Design the spring that lifts the left arm in a passive arm support. It sits round the shoulder axis between a fixed drum and a turning disk.

Lowering the arm turns the disk anticlockwise, seen from outside the shoulder, through 60°. The spring must give about 0.5 N m at the start and 4.47 N m at the end.

Room: a 36 mm mandrel inside, a 52 mm bore outside, and 25.5 mm from the drum's floor to the disk. Each end of the spring bears on a flat 24 mm from the axis; the flats run from 13 to at least 18 mm beyond the point where the end leaves the coil. At that point a saddle on the drum or the disk, 20 mm from the axis, bears on the inside of the coil and takes the counter-force. At the start, seen from outside with the drum's leaving point at 180°, the disk's is at 330°.

It works all day in damp air and must not lose torque. We need 20 a year.

The rate follows from the two torques: (4.47 − 0.5) / 60 is about 66 N mm a degree. Round 4 mm wire, coiled to a 40 mm bore with 4.4 turns, gives it. At full wind the stress is 32 × 4,470 / (π × 4³) × 1.073 = 763 MPa, roughly half the strength of hard-drawn 301 stainless, so the spring should keep its torque. Stainless also suits the damp.

The coils are right-handed, because the disk's anticlockwise turn then winds them tighter. From free to full wind they turn 8 + 60 = 68°, which shrinks a 40 mm bore to 44 × 4.39 / 4.58 − 4 = 38.2 mm. That still clears the 36 mm mandrel, but only just: with one side on its saddle it needs 20 + 18 = 38 mm. So the free bore must be held to 40 to 41 mm, never less; at 41 mm the side away from the saddle reaches 41 + 4 − 20 = 25 mm from the axis, inside the 26 mm there is. The outside is 48 mm. A 4.5 mm pitch leaves 0.5 mm between coils and keeps the height to about 24 mm.

Both legs are straight tangents, 18 mm long, which reach 5 mm along their flats without a tight bend. After coiling, the spring is stress-relieved at 350 °C and its legs are set on a torque gauge.

The program draws the spring as fitted at the start, where it is already wound by 0.5 / 0.066, or about 8°. Free, its disk end must leave the coil at 322°, not 330°. Made as drawn, it would give nothing at the start and only 60 × 0.0662 = 3.97 N m at the end.

CAD program (CadQuery, mm):

```python
"""Left torsion spring, as fitted at the start of the disk's turn and not as it is when free.
z runs outward along the shoulder axis, from 13 mm above the drum's floor."""

import math
import cadquery as cq

LEFT = -1
SUPPORT_ANGLE = 60
WIRE, SPRING_BORE, SPRING_TURNS = 4, 40, 4.5 - SUPPORT_ANGLE / 720
SPRING_PITCH = 4.5
SPRING_LEG = 18
SPRING_START = 180
SPRING_Z = -10.9
COIL_R = (SPRING_BORE + WIRE) / 2


def polar(radius, angle):
    return radius * math.cos(math.radians(angle)), radius * math.sin(math.radians(angle))


def spring_path():
    """Tip of the fixed leg, first and last point of the coils and tip of the moving leg, for the right shoulder."""
    end = SPRING_START - 360 * SPRING_TURNS
    first = cq.Vector(*polar(COIL_R, SPRING_START), SPRING_Z)
    last = cq.Vector(*polar(COIL_R, end), SPRING_Z + SPRING_TURNS * SPRING_PITCH)
    return (
        first + cq.Vector(*polar(SPRING_LEG, SPRING_START + 90), 0),
        first,
        last,
        last + cq.Vector(*polar(SPRING_LEG, end - 90), 0),
    )


side = LEFT

tail, first = spring_path()[:2]
coils = (
    cq.Workplane(obj=cq.Wire.makeHelix(SPRING_PITCH, SPRING_TURNS * SPRING_PITCH, COIL_R, lefthand=True))
    .rotate((0, 0, 0), (0, 0, 1), SPRING_START)
    .translate((0, 0, SPRING_Z))
)
piece = (
    cq.Workplane(cq.Plane(origin=first, normal=first - tail))
    .circle(WIRE / 2)
    .sweep(coils, isFrenet=True)
)
for end in piece.faces("%PLANE").vals():
    piece = piece.union(cq.Workplane(obj=cq.Solid.extrudeLinear(end, end.normalAt() * SPRING_LEG)))
if side == LEFT:
    piece = piece.mirror("XZ")

result = piece
```
